When the robot backs into its dock, the dock's pins press on a contact block. This bracket holds that block, and the rear obstacle sensor above it.

Heights are above the base plate. The mounting face is upright and looks to the rear. The block's back has two M5 threads, 44 mm apart and 92 mm up. Between them three 9 mm posts, 14 mm apart one above another, stick out forward through your part. The sensor has two M4 clearance holes 126 mm apart, 161 mm up, and two 12 mm plugs on its back, 24 mm apart.

The bracket is welded to a 4 mm steel foot, 182 mm wide, that reaches 28 mm forward of the mounting face and can be slotted to suit. The battery's case begins 48 mm forward of that face, and the battery's own foot, 4 mm thick, 30 mm forward. If the robot drives on, the dock pushes with 900 N at the block's height. We build 300 a year.

The push bends the bracket forward about its foot with 900 N x 88 mm = 79 N·m. A flat 4 mm plate 170 mm wide would see 175 MPa. With its sides folded forward 24 mm it becomes a channel, and the stress drops to about 63 MPa. The flanges still end on the bracket's foot, 24 mm short of the battery's case and 6 mm short of the battery's foot.

It is S235, laser-cut and folded, because it has to be welded. Two tabs, each 30 mm long, locate it in the foot. It stands 181 mm above the base plate, 20 mm above the sensor's screws.

One upright slot, 18 x 46 mm, passes all three posts with room around them, since they are live. A second, 40 x 16 mm, passes the sensor's plugs. The sensor's M4 threads are cut straight into the 4 mm sheet, and the block's screws pass through 5.5 mm holes.

The part in build123d (millimetres):

```python
"""Charge bracket. A channel, welded on its foot, that carries the charge block and the rear sensor. Its outer face lies on y = 0, the base plate on z = 0."""

from build123d import *

CHARGE_Z = 132
BASE_Z = 34
BASE_T = 6
FLOOR_Z = BASE_Z + BASE_T
TAB_L = 30
SENSOR_Z = 201
SENSOR_PITCH = 126
SENSOR_PLUGS = 24
CHANNEL, CHANNEL_T, CHANNEL_TAB_X = (170, 24), 4, 45  # the charge bracket
BLOCK_PITCH = 44
CONTACT_PITCH = 14
TERMINAL_D = 9
CLEAR = {3: 3.4, 4: 4.5, 5: 5.5, 6: 6.6, 8: 9, 10: 11}
DOWN = (Align.CENTER, Align.CENTER, Align.MAX)
CUT = Mode.SUBTRACT
BOTH = (-1, 1)


def grid(dx, dy):
    """The corners of a rectangle, or the ends of a line, about the origin."""
    return [(x, y) for x in sorted({-dx / 2, dx / 2}) for y in sorted({-dy / 2, dy / 2})]


def facing(origin, normal, x_dir=None):
    return Plane(origin=origin, z_dir=normal, x_dir=x_dir).location


def drill(places, d, depth):
    """Holes that run down the -Z of each place."""
    with Locations(*places):
        Cylinder(d / 2, depth, align=DOWN, mode=CUT)


def folded(points, t, radius, plane=Plane.XZ):
    """The section of a folded sheet: one face follows the points, and the metal lies to their left."""
    face = [Vector(p) for p in points]
    left = [Vector(0, 0, 1).cross(b - a).normalized() for a, b in zip(face, face[1:])]
    back = [p + (a + b) * (t / (1 + a.dot(b))) for p, a, b in zip(face, [left[0], *left], [*left, left[-1]])]
    with BuildSketch(plane) as section:
        Polygon(*face, *back[::-1], align=None)
        for k in range(1, len(face) - 1):
            outer, inner = (face[k], back[k]) if left[k - 1].cross(left[k]).Z > 0 else (back[k], face[k])
            fillet(section.vertices().sort_by_distance(inner)[0], radius)
            fillet(section.vertices().sort_by_distance(outer)[0], radius + t)
    return section.sketch


def on_upright(points, z, y=0):
    """Places on the bracket's outer face. The height z is given from the ground, which lies FLOOR_Z below the base plate's top."""
    return [facing((x, y, z - FLOOR_Z + up), (0, 1, 0), (-1, 0, 0)) for x, up in points]


def plug_window():
    """Lets an obstacle sensor's two plugs through its bracket."""
    with BuildSketch(*on_upright([(0, 0)], SENSOR_Z)) as window:
        SlotCenterToCenter(SENSOR_PLUGS, 16)
    return window.sketch


half, depth, t = CHANNEL[0] / 2, CHANNEL[1], CHANNEL_T
with BuildPart() as bracket:
    extrude(folded([(half, -depth), (half, 0), (-half, 0), (-half, -depth)], t, t, Plane.XY.offset(t)), SENSOR_Z + 20 - FLOOR_Z - t, dir=(0, 0, 1))
    with Locations(*[(s * CHANNEL_TAB_X, -t / 2, t) for s in BOTH]):
        Box(TAB_L, t, t - 1, align=DOWN)
    drill(on_upright(grid(SENSOR_PITCH, 0), SENSOR_Z), 4, t)
    drill(on_upright(grid(BLOCK_PITCH, 0), CHARGE_Z), CLEAR[5], t)
    extrude(plug_window(), -t, mode=CUT)
    with BuildSketch(*on_upright([(0, 0)], CHARGE_Z)) as window:  # for the contacts' posts
        SlotCenterToCenter(2 * CONTACT_PITCH, 2 * TERMINAL_D, rotation=90)
    extrude(window.sketch, -t, mode=CUT)

result = bracket.part
```
